Spent gas from each furnace tube collects in a round exhaust box at the tube's mouth. This short duct leads it from the box to a common riser and houses the damper.

Distances are from the tube's axis toward the rear. The box is a cylinder on that axis, 305 mm outside, with a 1.5 mm wall. The riser's flat face stands at 252 mm. The openings in both will be cut to suit your duct.

The damper is a round blade of 71 mm on an 8 mm spindle. The spindle crosses the duct's axis at 215 mm, parallel to the tube, and the blade must turn all the way round. The spindle enters only on the mouth's side, through a bush 10 mm outside, tight in the duct.

The gas is moist and may carry vapour from a liquid source. Joints must not leak. Volume: 48 a year.

A straight piece of tube does this job, sawn square at both ends and reamed once. I use 316L, because moist gas and source vapour pass through it, and weld it to box and riser.

The tube is 76.2 mm outside with a 2 mm wall. Its bore of 72.2 mm leaves 0.6 mm round the 71 mm blade, so the damper nearly closes and can still turn.

The duct is 110 mm long, from 142 to 252 mm off the tube's axis. The inner end reaches 4 mm or more past the box's curved wall all round, so it needs no shaped cut. The other end butts on the riser's flat face. With the damper open, the blade's edge reaches 250.5 mm and stays inside the duct.

The 10 mm hole for the bush lies 73 mm from the inner end. It goes through one wall only, as the spindle does not reach the other.

The model, in CadQuery:

```python
"""Scavenger duct.

z = 0 is the inner end, 142 from the furnace tube's axis; z points to the rear, and the tube's mouth lies toward -x.
"""

import cadquery as cq

SHEET = 2
DUCT_D = 76.2
DAMPER_Y = 215
BUSH_D = 10
RISER_Y = 252
DUCT_Y = (142, RISER_Y)


def make_scavenger_duct():
    duct = (
        cq.Workplane("XY")
        .circle(DUCT_D / 2)
        .circle(DUCT_D / 2 - SHEET)
        .extrude(DUCT_Y[1] - DUCT_Y[0])
    )
    bush_hole = (
        cq.Workplane("YZ", origin=(0, 0, DAMPER_Y - DUCT_Y[0]))
        .circle(BUSH_D / 2)  # H7
        .extrude(-DUCT_D)
    )
    return duct.cut(bush_hole)


result = make_scavenger_duct()
```
